Anyone in the water must be able to kill the robot's drives by pulling something out of its tail. Design what they pull; one per robot, 30 a year.

Datum: the tail plate's outer face, on the axis of its hole. The hole is 9.3 mm wide and 14.5 mm deep, with a 0.8 mm chamfer at its mouth. Further in, from 20 to 25 mm, the edge of a frame comes within 5.3 mm of the axis. A reed switch sits 60.5 mm in and 22 mm to the side, behind a plastic wall. It closes while a magnet, 6 mm in diameter and 15 mm long, lies beside its middle, parallel to the hole.

It must stay in while the robot swims and is knocked about, and come out with wet fingers. The magnet must not rust.

The switch lies deep inside, so the key is a long stem that carries its magnet at the far end. The stem is 9 mm thick and 69 mm long under the head. The magnet sits in a 6.2 mm pocket, 16 mm deep, and 1 mm of epoxy seals it against the water. Its middle is then 69 - 1 - 7.5 = 60.5 mm in, exactly beside the reed.

An O-ring of 1.5 mm cord holds the key. Its groove has a 6.9 mm root and lies 9 mm in, so the ring measures 9.9 mm over the cord in a 9.3 mm hole. It grips by friction, and there is no catch to break or to find by feel.

A 12 mm collar stops the key at the plate, which sets the magnet's depth. Behind it is a ring 13 mm across, to grip between two fingers, with an 8 mm eye for a lanyard.

Sintered PA12 makes stem, groove and eye in one piece, and doesn't disturb the field.

The model, in CadQuery:

```python
"""Stop key."""

import cadquery as cq

KEY_D = 9
KEY_L = 69
KEY_RING_AT = 9
MAGNET_D, MAGNET_L, POTTING = 6, 15, 1  # 3.5 mT at the reed, three times what closes it; epoxy covers its end


def half_section(points):
    """The outline (radius, z) of a round piece, to be revolved about z."""
    return cq.Workplane("XZ").polyline(points).close()


r, pocket, floor = KEY_D / 2, (MAGNET_D + 0.2) / 2, POTTING + MAGNET_L - KEY_L
key = half_section([(0, 2), (r + 1.5, 2), (r + 1.5, 0), (r, 0), (r, -KEY_RING_AT + 1), (r - 1.05, -KEY_RING_AT + 1), (r - 1.05, -KEY_RING_AT - 1), (r, -KEY_RING_AT - 1),
                    (r, -KEY_L + 0.5), (r - 0.5, -KEY_L), (pocket, -KEY_L), (pocket, floor), (0, floor)]).revolve(360, (0, 0, 0), (0, 1, 0))
ring = cq.Workplane("XZ").center(0, 7.5).circle(6.5).circle(4).extrude(1.5, both=True)

result = key.union(ring)
```
